The middle of a gripper's jaw channel, 12.3 mm wide, is open at the top and needs a lid that keeps dust and chips off the greased drive beneath. Taking the centre of the housing's top face as datum, the lid has a recess 20.4 x 28 with 3.6 corners and 1.21 deep, with M2.5 threads at ±6.6 along the channel and ±10.4 across it, whose mouths are widened to 3.4 at the recess's floor and taper in over 0.45; the countersunk heads are 5 wide and 1.5 high. The jaws' low ends slide past 1.4 below the top face and the drive rises to 1.42 below it, while the fingers pass 1 above, so nothing may stand proud. The lid carries no working load, and 4,000 are made yearly.

Only about 0.2 mm separates the recess's floor from the moving parts below, and fingers pass above, so the lid is a flat sheet that fills the recess and no more. It is laser-cut from 1.2 mm stainless 304, which resists rust.

The outline is 19.8 x 27.4 mm with 3.3 mm corners, 0.3 mm smaller a side than the recess, so it drops in without fitting.

The screw heads are 1.5 mm high and thicker than the sheet. Each hole is therefore 3.8 mm wide, with a 90 degree countersink that opens to 5.5 mm. The head seats on the cone and lies flush, and its lower end passes through into the widened mouth of the thread.

CAD program (build123d, mm):

```python
"""Top plate. The origin is the middle of its underside, 1.21 below the housing's top face; x runs along the channel."""

from collections import namedtuple
from build123d import *

Screw = namedtuple("Screw", "d pitch length head_d head_h key")
PLATE = (19.8, 27.4, 3.3)
PLATE_T = 1.21
PLATE_SCREW, PLATE_SCREW_X, PLATE_SCREW_Y = Screw(2.5, 0.45, 5, 5, 1.5, 1.5), 6.6, 10.4  # DIN 7991
PLATE_HOLE, PLATE_COUNTERSINK = 3.8, PLATE_SCREW.d + 2 * PLATE_SCREW.head_h


def corners(x, y):
    return [(x, y), (-x, y), (-x, -y), (x, -y)]


with BuildPart() as plate:
    with BuildSketch():
        RectangleRounded(*PLATE)
    extrude(amount=PLATE_T)
    with Locations((0, 0, PLATE_T)), Locations(*corners(PLATE_SCREW_X, PLATE_SCREW_Y)):
        CounterSinkHole(PLATE_HOLE / 2, PLATE_COUNTERSINK / 2, counter_sink_angle=90)

result = plate.part
```
